- Needed: 6,000 a year, to seal a cast cover on top of a servo motor against dust, water jets and oil mist (IP55).
- Datum: centre of the cover's square block; distances to the rear are positive.
- The cover's foot is 40.4 mm wide from -20.2 to 34, then 46 wide, narrowing to 42 at its end at 74.5.
- The block is hollow, 34 mm square inside, with 8 mm bosses at ±14.7 both ways.
- Eight M3 screws: at those bosses, and at ±16 across, at 38 and 70. Each stands in a metal stop, 5.2 mm across, which holds the faces 1.2 mm apart.
- Under the foot, a lead channel 20 wide starts at 5 and opens into a window that ends at 71.5 and is 36 wide from 42 to 66.
- An earth lug, 8 mm wide, sits on bare metal round a screw at 6.5 across and -11.5. It must stay uncovered.

Oil mist points to nitrile, and a flat shape to sheet cut on a steel-rule die. 1.5 mm sheet squeezed to 1.2 gives 20 %.

The outline follows the foot. One opening serves the block and the leads, so a single piece seals everything. Under the block it measures 28.4 × 32.4 mm, with the corners left full round the bosses. That length clears the lug, whose edge lies at -15.5, and leaves 4 mm of rubber in front.

To the rear the opening narrows to the channel's 20 mm and stops at 71.5, leaving 3 mm across the end. Keeping it at 20 mm along the wider window also leaves 3.3 mm of rubber between the opening and the rear stops.

The screw holes are 5.4 mm, so the stops pass through and meet metal.

The model, in build123d:

```python
"""Lid gasket, drawn round the centre of the cover's block, with -Y to the rear."""

from build123d import *

FLANGE_T = 10
FRAME_AT, FRAME_L = FLANGE_T, 117
FRAME_FINS = ((12, 13.8), (18.4, 20.2), (24.6, 26.4))
DECK_HALF = FRAME_FINS[1][1]
CHANNEL_W = 20
BRACKET_AT = FRAME_AT + FRAME_L
WINDOW_TO = 37.5
POWER_AT = 93
BASE_HOLES = 29.4
BLOCK = 2 * DECK_HALF
BLOCK_BOSS_D = 8
LID_END_AT = 167.5
LID_HALF_FRONT = 23
LID_HALF_REAR = 21
LID_SCREW_X = 16
LID_SCREWS_AT = (131, 163)
LID_GASKET_T = 1.5
STOP_HOLE = 5.4
BASE_CORNERS = [(i * BASE_HOLES / 2, j * BASE_HOLES / 2) for i, j in ((1, 1), (-1, 1), (-1, -1), (1, -1))]
LID_HOLES = [(i * LID_SCREW_X, z) for z in LID_SCREWS_AT for i in (1, -1)]


def screwed_room(width, length, boss_d):
    """The opening under the block, between its four screw bosses."""
    with BuildSketch() as room:
        Rectangle(width, length)
        with Locations(*BASE_CORNERS):
            Circle(boss_d / 2, mode=Mode.SUBTRACT)
        fillet(room.vertices(), 1.8)
    return room.sketch


BLOCK_LID_HOLES = [(x, POWER_AT - z) for x, z in LID_HOLES]


def lid_outline():
    neck, end, half = POWER_AT - BRACKET_AT, POWER_AT - LID_END_AT, BLOCK / 2
    side = [(half, half, 1), (half, neck, 0.8), (LID_HALF_FRONT, neck, 1.8), (LID_HALF_REAR, end, 1.5)]
    corners = side[::-1] + [(-x, y, r) for x, y, r in side]
    with BuildSketch() as outline:
        with BuildLine():
            FilletPolyline(*[c[:2] for c in corners], radius=[c[2] for c in corners], close=True)
        make_face()
    return outline.sketch


with BuildPart() as gasket:
    with BuildSketch():
        add(lid_outline())
        add(screwed_room(BASE_HOLES - 1, BASE_HOLES + 3, BLOCK_BOSS_D + 0.8), mode=Mode.SUBTRACT)
        with Locations((0, 0)):
            RectangleRounded(CHANNEL_W, BRACKET_AT + WINDOW_TO - POWER_AT, 3, align=(Align.CENTER, Align.MAX), mode=Mode.SUBTRACT)
        with Locations(*BASE_CORNERS, *BLOCK_LID_HOLES):
            Circle(STOP_HOLE / 2, mode=Mode.SUBTRACT)
    extrude(amount=LID_GASKET_T)

result = gasket.part
```
